A covering is needed for the flat top plate, 305 x 559 mm, of a robot's drive base, to protect it from tools laid there in service; a laser scanner looks out over it through a slot only 12 mm high. Measured from the plate's middle, with y to the rear, it must leave free the 70 mm scanner at y −150, four hexagon posts of 17 mm across flats at x ±120 and y ±105, a 26 mm socket flange at y 222, two 16 mm knob flanges at x ±92, y 250, and screw heads of 9.5 mm along both sides at x ±142.5. We need 60 a year, for dry rooms.

The slot decides the thickness: every millimetre here is taken from the scanner's view. A 1 mm sheet leaves 11 mm. I use EPDM rubber, which is soft under tools, and dark so that it throws little light back at the scanner.

The outline is 274 x 528 mm with round corners. Its long edges lie 137 mm from the middle, and the screw heads begin at 137.75 mm, so the mat lies flat beside them and the plate can be unscrewed without peeling it off.

The openings are plain circles: 74 mm for the scanner, 22 mm for the posts, whose corners measure 19.6 mm, 34 mm for the socket and 18 mm for the knobs. Each clears its neighbour by at least 1 mm, enough for a mat that is stuck down by hand.

CAD program (CadQuery, mm):

```python
"""Top mat."""

import cadquery as cq

BASE_W = 306
BASE_R = 35
BASE_L = 560
BASE_Y = 50
MAT_INSET, MAT_T = 16, 1
POST_PITCH = (240, 210)
SCANNER_Y = -100
SCANNER_D = 70
SOCKET_Y, SOCKET_D = 272, 20
RELEASE_X = 92
RELEASE_Y = 300
RELEASE_D = 12
COUPLING_HEX = 17
SIDES = (-1, 1)

RELEASES = [(s * RELEASE_X, RELEASE_Y - BASE_Y) for s in SIDES]

mat = (
    cq.Workplane("XY")
    .box(BASE_W - 2 * MAT_INSET, BASE_L - 2 * MAT_INSET, MAT_T, centered=(True, True, False))
    .edges("|Z")
    .fillet(BASE_R - MAT_INSET)
)

# Openings for scanner and coupling posts.
mat = (
    mat.faces(">Z")
    .workplane(origin=(0, 0, MAT_T))
    .pushPoints([(0, SCANNER_Y - BASE_Y)])
    .hole(SCANNER_D + 4)
    .rarray(*POST_PITCH, 2, 2)
    .hole(COUPLING_HEX + 5)
    .pushPoints([(0, SOCKET_Y - BASE_Y)])
    .hole(SOCKET_D + 14)
    .pushPoints(RELEASES)
    .hole(RELEASE_D + 6)
)

result = mat
```
